- Keeps two lead batteries down in their tray on a mower that bounces, climbs and may roll over.
- Datum: the middle of the batteries' tops; x along the row, y forward, z up.
- The tops together measure 534 × 77 mm. Terminal posts, 14 mm in diameter and live, stand at y -26.5.
- Two upright M6 rods at x ±282, y 14 pull it down.
- Load: 19.2 kg of batteries at three times gravity, 565 N upward, spread along the row.
- It must not slide toward the posts.
- Batteries are changed with a spanner. Some acid mist, rain.
- One per machine, 300 a year.

The batteries pull at y 0 but the rods hold at y 14, so the batteries tip on their lower front edge, at y 38.5, and pry. The rods carry 565 N × 38.5/24.5 = 888 N, 444 N each.

This is a beam 564 mm long between two rods, loaded along the 534 mm row, so the bending decides: 444 N × (0.282 − 0.1335) m = 66 N m. A flat strip 36 × 2 mm has a modulus of 24 mm³ and would see about 2,750 MPa; it folds. Turned down at the front into an angle 25 mm deep, it would have about 340 mm³ if it were kept from bowing sideways. Nothing keeps it, so about 270 mm³ counts, and it would see about 245 MPa. That is over the 235 MPa yield of S235.

So an angle that shallow would take a lasting bend at three times gravity. This one is 40 mm deep, its leg reaching down to z -38. That gives about 650 mm³ and 102 MPa, under half the yield. There is room: the front beam's wall stands 36 mm ahead of the leg.

The leg does a second job. It hangs 1.5 mm in front of the batteries' front face and stops the clamp from sliding back toward the posts. The top flange ends at y 6, which leaves 25 mm to them.

The length is 588 mm, 12 mm beyond each rod, with 6.6 mm holes. It is laser cut and bent once from 2 mm sheet. Powder coating stands up to the acid mist and adds some insulation near the terminals.

The model, in FreeCAD:

```python
"""Battery clamp. An angle over the batteries' front edge, away from their posts; its deep leg stiffens it and keeps it from sliding toward them."""

from math import radians, sin
import FreeCAD as App
import Part
from FreeCAD import Vector

SIDES = -1, 1
CLEAR = {3: 3.4, 4: 4.5, 5: 5.5, 6: 6.6, 8: 9, 10: 11, 12: 13, 20: 21}  # clearance holes
BATTERY = (267, 77, 170)
BATTERY_Y = 424
CLAMP_BOLT = (282, 438)
CLAMP_T = 2
CLAMP_W = 36


def bent_section(x, back, front, low, t, r):
    """The section of a bent strip, across X: its inner skin runs forward at z = 0, then down at y = front; r is the inside radius."""
    cy, cz = front - r, -r  # centre of the bend
    outer, s = r + t, sin(radians(45))
    inside = Part.Arc(Vector(x, cy, 0), Vector(x, cy + r * s, cz + r * s), Vector(x, front, cz))
    outside = Part.Arc(Vector(x, front + t, cz), Vector(x, cy + outer * s, cz + outer * s), Vector(x, cy, t))
    edges = [
        Part.LineSegment(Vector(x, back, 0), Vector(x, cy, 0)).toShape(),
        inside.toShape(),
        Part.LineSegment(Vector(x, front, cz), Vector(x, front, low)).toShape(),
        Part.LineSegment(Vector(x, front, low), Vector(x, front + t, low)).toShape(),
        Part.LineSegment(Vector(x, front + t, low), Vector(x, front + t, cz)).toShape(),
        outside.toShape(),
        Part.LineSegment(Vector(x, cy, t), Vector(x, back, t)).toShape(),
        Part.LineSegment(Vector(x, back, t), Vector(x, back, 0)).toShape(),
    ]
    return Part.Face(Part.Wire(edges))


(x, y), front = CLAMP_BOLT, BATTERY[1] / 2 + 1.5
section = bent_section(-x - 12, front + CLAMP_T - CLAMP_W, front, -38, CLAMP_T, CLAMP_T)
clamp = section.extrude(Vector(2 * (x + 12), 0, 0))
for side in SIDES:
    clamp = clamp.cut(Part.makeCylinder(CLEAR[6] / 2, 100, Vector(side * x, y - BATTERY_Y, -50)))

result = clamp
Part.show(result)
```
